This lower half of a drone's sensor nose, 200 a year, holds 0.35 kg at up to 6 g and sheds 18 W in light rain. From its rear face's middle at the belly (y rearward, z up), a bulkhead has M3 holes at x ±17, z 10 and 27, and a 14 mm cable hole at z 17. The upper half joins at z 34, 118 mm wide at y −155 and 159 behind, screwed at (±59, −107), (±70, −35), (±27, −12). Inside sit a computer at z 30 (holes ±42, y −32 and −76), a 30 mm fan at (10, −53) with holes 24 apart, and a camera bar at z 12 (screws ±33, −149). Facing down are 12 mm lenses (±45, −116.5), 16 mm sonar heads (±17.5, −137), a 44 × 14 rangefinder (0, −87.5) and antenna fins (±34, −53) with screws 54 apart and 4 × 26 tangs centred at y −57. Side ports take 32 × 12 covers at y −65, z 25.

So many posts, collars and openings in one skin call for PA12 powder printing; a mould would need slides for the side ports and the rear holes, and could not release the shut box under the fan. The skin is 1.5 mm thick.

The whole nose hangs on the bulkhead. At 6 g, 0.35 kg gives 21 N about 75 mm ahead, or 1.5 N m. Screw rows 17 mm apart turn that into about 90 N. Solid pads take the screws, and ribs 2 mm thick and 26 mm high lead the load from them into the side walls. The screw post at x ±70 stands 2 mm clear of the wall. If the ribs ended there, the load would reach the sides only through the skin of the rear wall and belly, and through the upper half. So each rib runs on from this post to x ±77, into the wall.

Cooling air must not circulate inside. A shut box 6 mm high joins the fan to about 100 holes of 2.6 mm in the belly, some 530 mm² in all. Ten slots of 14 by 2 mm let the air out beside it. Both sets of openings face down, away from rain.

The sonar heads sit in flared collars that stand 8 mm out of the belly, and the lenses in collars that stand 5 mm out. Sockets inside take the fins' tangs, so a knock doesn't load their small screws alone.

CAD program (CadQuery, mm):

```python
"""Lower nose shell."""

import math
import cadquery as cq

M25_CLEAR = 2.9
SMALL_PILOT = 1.7
SKIN = 1.5
BOND = 0.15  # glue line
NOSE_L = 155
NOSE_SEAM = 34
NOSE_ROWS = [(-NOSE_L, 59, 3, 44, 53), (0, 83, 7, 49, 57)]  # y, half width, chine, shoulder, crown
NOSE_FLAT, NOSE_R, NOSE_BACK, NOSE_RAKE = 39, 8, 29, 25
LENS_D = 12
BAR_Y = -152.5
BAR_T = 7
BAR_LOW = 12
BAR_SCREW_X = 33
BARREL_L = 10.5
SONAR_AT, SONAR_D, SONAR_DROP = (17.5, -137), 16, 8
LANDING_AT, LANDING_DROP = (45, -116.5), 5
LIDAR_Y, LIDAR_SIZE = -87.5, (44, 14)
FIN_X = 34
FIN_Y = -53
FIN_PITCH = 54
FIN_T = 4
TANG_Y = -4
TANG_L = 26
TANG_H = 7
LID_SCREWS = [(59, -107), (70, -35), (27, -12)]
NOSE_RIB, RIB_T, RIB_H = [(17, -5), (27, -12), (42, -32), (70, -35), (77, -35)], 2, 26  # ends within the side wall
GRILLE_AT, GRILLE_PITCH, GRILLE_D, GRILLE_COUNT = (0, -53), 4, 2.6, (12, 10)
PLENUM = (53, 44)
LOUVRE_X, LOUVRE_YS, LOUVRE_SIZE = 53, (-70, -61.5, -53, -44.5, -36), (14, 2)
PORT_Y = -65
PORT_Z = 25
PORT_SIZE = (32, 12)
FAN_AT = (10, -53)
FAN_PITCH = 24
FAN_Z = 6
FAN_BORE = 27.6
COMPUTER_Y = -54
COMPUTER_Z = 30
COMPUTER_HOLES = [(42, -22), (42, 22)]
MOUNT_SCREWS = [(17, 10), (17, 27)]
MOUNT_WAY_Z = 17
MOUNT_WAY_D = 14


def both(points):
    """Each point and its twin on the other side of the aircraft."""
    return [(side * p[0], *p[1:]) for p in points for side in (1, -1)]


TO_FRONT = cq.Location((0, 0, 0), (1, 0, 0), 90)
NOSE_FLARE = math.degrees(math.atan((NOSE_ROWS[1][1] - NOSE_ROWS[0][1]) / NOSE_L))
PORTS = [
    cq.Location((s * (NOSE_ROWS[1][1] + PORT_Y * math.tan(math.radians(NOSE_FLARE))), PORT_Y, PORT_Z))
    * cq.Location((0, 0, 0), (0, 0, 1), s * (90 - NOSE_FLARE))
    * TO_FRONT
    * cq.Location((0, 0, -0.6))
    for s in (1, -1)
]
FAN_SCREWS = [(FAN_PITCH / 2, FAN_PITCH / 2), (-FAN_PITCH / 2, -FAN_PITCH / 2)]


def nose_section(y, inset):
    """The nose's outline across, at y: flat belly, chines, upright sides and an arched roof."""
    front, rear = NOSE_ROWS
    half, chine, shoulder, crown = (a + (b - a) * (y - front[0]) / NOSE_L for a, b in zip(front[1:], rear[1:]))
    half, chine, shoulder, crown = half - inset, chine + inset, shoulder - inset, crown - inset
    outline = (
        cq.Workplane("XZ", origin=(0, y, 0))
        .polyline([(-half, shoulder), (-half, chine), (-NOSE_FLAT, inset), (NOSE_FLAT, inset), (half, chine), (half, shoulder)])
        .threePointArc((0, crown), (-half, shoulder))
        .wire()
        .val()
    )
    face = cq.Face.makeFromWires(outline)
    corners = [v for v in face.Vertices() if abs(v.X) > NOSE_FLAT + 1]
    return face.fillet2D(NOSE_R - inset, corners).outerWire()


def nose_body(inset):
    """The nose's skin, or the room that lies inset within it and is open to the front."""
    sections = [nose_section(y, inset) for y in (-NOSE_L - bool(inset), 2)]
    far = 120
    rake = (far - NOSE_BACK) * math.tan(math.radians(NOSE_RAKE))
    plan = (
        cq.Sketch()
        .polygon([
            (far, -200), (far, -rake - 1.1 * inset), (NOSE_BACK, -inset),
            (-NOSE_BACK, -inset), (-far, -rake - 1.1 * inset), (-far, -200), (far, -200),
        ])
        .vertices(">Y")
        .fillet(8)
    )
    return cq.Workplane(obj=cq.Solid.makeLoft(sections, True)).intersect(
        cq.Workplane("XY", origin=(0, 0, -10)).placeSketch(plan).extrude(80)
    )


def cylinders(places, d, height, z=0):
    """Upright cylinders that stand on z."""
    return cq.Workplane("XY", origin=(0, 0, z)).pushPoints(places).circle(d / 2).extrude(height)


def blocks(places, length, width, height, z=0):
    """Upright blocks that stand on z."""
    return cq.Workplane("XY", origin=(0, 0, z)).pushPoints(places).rect(length, width).extrude(height)


skin, room, half_wall = nose_body(0), nose_body(SKIN), nose_body(SKIN / 2)
fin_screws = both([(FIN_X, FIN_Y + s * FIN_PITCH / 2) for s in (1, -1)])
posts = both([(x, COMPUTER_Y + y) for x, y in COMPUTER_HOLES])
fan_posts = [(FAN_AT[0] + x, FAN_AT[1] + y) for x, y in both(FAN_SCREWS)]
bar_screws = both([(BAR_SCREW_X, BAR_Y + BAR_T / 2)])
tangs = both([(FIN_X, FIN_Y + TANG_Y)])

# a shut box over the grille: the fan draws outside air only, and the louvres let it out
bosses = (
    blocks([GRILLE_AT], *PLENUM, FAN_Z)
    .cut(blocks([GRILLE_AT], PLENUM[0] - 2, PLENUM[1] - 2, FAN_Z - 1))
    .cut(cylinders([FAN_AT], FAN_BORE, 2 * FAN_Z))
)
for places, d, height in (
    (both(LID_SCREWS), 8, NOSE_SEAM),
    (posts, 6, COMPUTER_Z),
    (fin_screws, 5.5, 8),
    (fan_posts, 6.4, FAN_Z),
    (bar_screws, 7, BAR_LOW),
):
    bosses = bosses.union(cylinders(places, d, height))
bosses = bosses.union(blocks(both([(MOUNT_SCREWS[0][0], 0)]), 8, 13, NOSE_SEAM - 2.5))
# ribs lead the mount's load to the upper shell's screw posts, and on into the side walls
for a, b in zip(both(NOSE_RIB), both(NOSE_RIB[1:])):
    bosses = bosses.union(
        cq.Workplane("XY")
        .pushPoints([((a[0] + b[0]) / 2, (a[1] + b[1]) / 2)])
        .slot2D(math.dist(a, b) + RIB_T, RIB_T, math.degrees(math.atan2(b[1] - a[1], b[0] - a[0])))
        .extrude(RIB_H)
    )
bosses = (
    bosses
    .union(blocks(tangs, FIN_T + 5.3, TANG_L + 5.3, TANG_H))  # sockets for the fins' tangs
    .union(blocks([(0, LIDAR_Y)], LIDAR_SIZE[0] + 3.2, LIDAR_SIZE[1] + 3.2, 4).edges("|Z").fillet(4.5))
    .intersect(half_wall)
)

# the raised panel round the sonar
shell = skin.union(blocks([(0, SONAR_AT[1])], 2 * NOSE_FLAT - 1, 33, 2.2, -1.2).edges("|Z").fillet(5))
for x, y in both([SONAR_AT]):
    shell = shell.union(
        cq.Workplane(obj=cq.Solid.makeCone(SONAR_D / 2 + 2, SONAR_D / 2 + 6, SONAR_DROP, cq.Vector(x, y, -SONAR_DROP)))
    )
shell = shell.cut(room).cut(blocks([(0, 0)], 400, 400, 50, NOSE_SEAM)).union(bosses)
for x, y in both([LANDING_AT]):
    shell = shell.union(
        cq.Workplane(obj=cq.Solid.makeCone(LENS_D / 2 + 1.5, LENS_D / 2 + 4.5, BARREL_L, cq.Vector(x, y, -LANDING_DROP)))
    )
shell = shell.cut(cylinders(both([LANDING_AT]), LENS_D + 2 * BOND, BARREL_L, -LANDING_DROP))

depth = SONAR_DROP + 8
shell = (
    shell
    .cut(cylinders(both([SONAR_AT]), SONAR_D + 0.4, depth, -SONAR_DROP))
    .cut(
        blocks([(0, LIDAR_Y)], LIDAR_SIZE[0] + 2 * BOND, LIDAR_SIZE[1] + 2 * BOND, depth, -SONAR_DROP)
        .edges("|Z")
        .fillet(3)
    )
    .cut(blocks(both([(LOUVRE_X, y) for y in LOUVRE_YS]), *LOUVRE_SIZE, depth, -SONAR_DROP))
    .cut(blocks(tangs, FIN_T + 2 * BOND, TANG_L + 4 * BOND, depth, -SONAR_DROP))
)

grille = [
    (GRILLE_AT[0] + (i - (GRILLE_COUNT[0] - 1) / 2) * GRILLE_PITCH, GRILLE_AT[1] + (j - (GRILLE_COUNT[1] - 1) / 2) * GRILLE_PITCH)
    for i in range(GRILLE_COUNT[0])
    for j in range(GRILLE_COUNT[1])
]
shell = shell.cut(cylinders([p for p in grille if all(math.dist(p, post) > 5 for post in fan_posts)], GRILLE_D, 2 * SKIN))

for places, seat in ((both(LID_SCREWS), NOSE_SEAM - 4), (bar_screws, BAR_LOW - 3)):
    shell = shell.cut(cylinders(places, 5, 40, seat - 40)).cut(cylinders(places, M25_CLEAR, 10, seat - 5))
shell = (
    shell
    .cut(cylinders(posts, SMALL_PILOT, 16, COMPUTER_Z - 8))
    .cut(cylinders(fin_screws, SMALL_PILOT, 16, -8))
    .cut(cylinders([(FAN_AT[0] + x, FAN_AT[1] + y) for x, y in FAN_SCREWS], 3.5, 5, FAN_Z - 5))
    .cut(cq.Workplane("XZ").pushPoints(both(MOUNT_SCREWS)).circle(2).extrude(7))
    .cut(cq.Workplane("XZ").pushPoints([(0, MOUNT_WAY_Z)]).circle(MOUNT_WAY_D / 2).extrude(7))
)

port_cut = (
    blocks([(0, 0)], PORT_SIZE[0] + 0.6, PORT_SIZE[1] + 0.6, 2)
    .edges("|Z")
    .fillet(3.3)
    .union(cq.Workplane("XY").box(PORT_SIZE[0] - 8, PORT_SIZE[1] - 5, 4))
)
for port in PORTS:
    shell = shell.cut(cq.Workplane(obj=port_cut.val().moved(port)))

result = shell
```
